A robot's elbow carries a connector block, 60 by 62 mm and 22 mm high, or 84 mm long over its two screw ears, on a flat pad 116 mm square with M4 threads at ±50 mm from its centre. The part wanted, 400 a year, encloses the block to IP54 in a welding cell and anchors the cables that flex beside it. From the pad's centre, a 20 mm harness arrives from below through an M32 gland whose axis stands 88 mm off the pad; the gland has 10 mm of thread and a 5 mm nut, 36 mm across flats. Eight thin leads leave to the rear through a rubber bush in a 36 mm hole, 54 mm off the pad.

The gland's nut measures 42 mm over its corners, so its far corner stands 88 + 21 = 109 mm off the pad. That sets the height: the room inside is 116 mm high and the hood 121.

A deep box like this, with a cable pulling on its wall, suits a sand casting in A356. Folded sheet would need welded corners to seal. The walls taper outside for draft, from about 8 mm at the foot to 5.5 near the roof. At the gland and the bush I mill 44 mm spot faces on the outside, which leave a flat wall 4 mm thick, so 6 mm of the gland's thread remains for its nut.

The plan is an eight-sided shape on a square flange. The cut corners free the four screws, whose heads sit on 5 mm of flange and can be reached straight from above. The underside is milled flat for gasket.

CAD program (CadQuery, mm):

```python
"""Hood. The origin is the elbow's: the pad's centre lies at x 184, y 64, z 200, and the hood stands out from it along +Y; -Z is down, and -X is the rear."""

import math
import cadquery as cq

CLEAR = {3: 3.4, 4: 4.5, 5: 5.5, 6: 6.6, 8: 9, 10: 11, 12: 13.5, 16: 18}
STOCK = 2.5
DRAFT = math.tan(math.radians(1.5))


def polar(radius, angle, centre=(0, 0)):
    return centre[0] + radius * math.cos(math.radians(angle)), centre[1] + radius * math.sin(math.radians(angle))


ELBOW_RISE = 200
GLAND_D = 32
HOOD_SEAT, HOOD_BLOCK, HOOD_HALF = 64, (184, ELBOW_RISE), 58
HOOD_SKIN, HOOD_ROOM = [(HOOD_SEAT, 0.2), (172, 3), (179, 4.5), (183, 8), (185, 14)], [(HOOD_SEAT - STOCK, 8.5), (175, 8.5), (180, 14)]  # level, and how far the outline is drawn in
HOOD_HEADS, HOOD_BOTTOM_HOLE, HOOD_REAR_HOLE, HOOD_SPOT_D, HOOD_WALL = HOOD_SEAT + 5, (HOOD_BLOCK[0], 152), (118, HOOD_BLOCK[1]), 44, 4  # the wall is so thick under the spot faces
REAR_BUSH_SEAT, HOOD_GLAND_SEAT = (middle - HOOD_HALF + HOOD_ROOM[0][1] - HOOD_WALL for middle in HOOD_BLOCK)
REAR_BUSH_D = 36

# Corner radii, and the centres of the corner arcs, counter-clockwise about the block's centre
HOOD_R, FLANGE_R = 20, 10
LONG, SHORT = HOOD_HALF - HOOD_R, 0.54 * HOOD_HALF - HOOD_R * math.tan(math.radians(22.5))
HOOD_CENTRES = [(LONG, SHORT), (SHORT, LONG), (-SHORT, LONG), (-LONG, SHORT), (-LONG, -SHORT), (-SHORT, -LONG), (SHORT, -LONG), (LONG, -SHORT)]
FLANGE_CENTRES = [(u * (HOOD_HALF - FLANGE_R), v * (HOOD_HALF - FLANGE_R)) for u, v in ((1, 1), (-1, 1), (-1, -1), (1, -1))]


def section(centres, radius, level):
    """A rounded outline, square to Y at that level."""
    step = 360 / len(centres)
    outline = cq.Workplane("XZ", origin=(HOOD_BLOCK[0], level, HOOD_BLOCK[1]))
    for k, centre in enumerate(centres):
        start, middle, end = (polar(radius, step * (k + t), centre) for t in (0, 0.5, 1))
        outline = outline.lineTo(*start) if k else outline.moveTo(*start)
        outline = outline.threePointArc(middle, end)
    return outline.close().val()


def tapered(centres, radius, levels):
    """A loft through (level, how far the outline is drawn in there)."""
    return cq.Workplane(obj=cq.Solid.makeLoft([section(centres, radius - by, level) for level, by in levels], True))


# The hood's outside, and the room in it
flange = tapered(FLANGE_CENTRES, FLANGE_R, [(level, DRAFT * (level - HOOD_SEAT + STOCK) - 0.3) for level in (HOOD_SEAT, HOOD_HEADS + 1.5)])
outside = tapered(HOOD_CENTRES, HOOD_R, HOOD_SKIN).union(flange)
room = tapered(HOOD_CENTRES, HOOD_R, HOOD_ROOM)
hood = outside.cut(room)

# Spot faces and holes for the gland below and the bush at the rear
for plane, origin, d in (
    ("XY", (*HOOD_BOTTOM_HOLE, HOOD_GLAND_SEAT - HOOD_WALL), GLAND_D + 0.5),
    ("YZ", (REAR_BUSH_SEAT - HOOD_WALL, *HOOD_REAR_HOLE), REAR_BUSH_D),
):
    seat = cq.Workplane(plane, origin=origin).circle(HOOD_SPOT_D / 2).extrude(HOOD_WALL)
    hole = cq.Workplane(plane, origin=origin).circle(d / 2).extrude(2 * HOOD_WALL + 0.5)
    hood = hood.cut(seat).cut(hole)

# Flange screws, their heads sunk from the hood's side
result = (
    hood.copyWorkplane(cq.Workplane("ZX", origin=(HOOD_BLOCK[0], HOOD_HEADS + STOCK, HOOD_BLOCK[1])))
    .rarray(100, 100, 2, 2)
    .cboreHole(CLEAR[4], 10, STOCK)
)
```
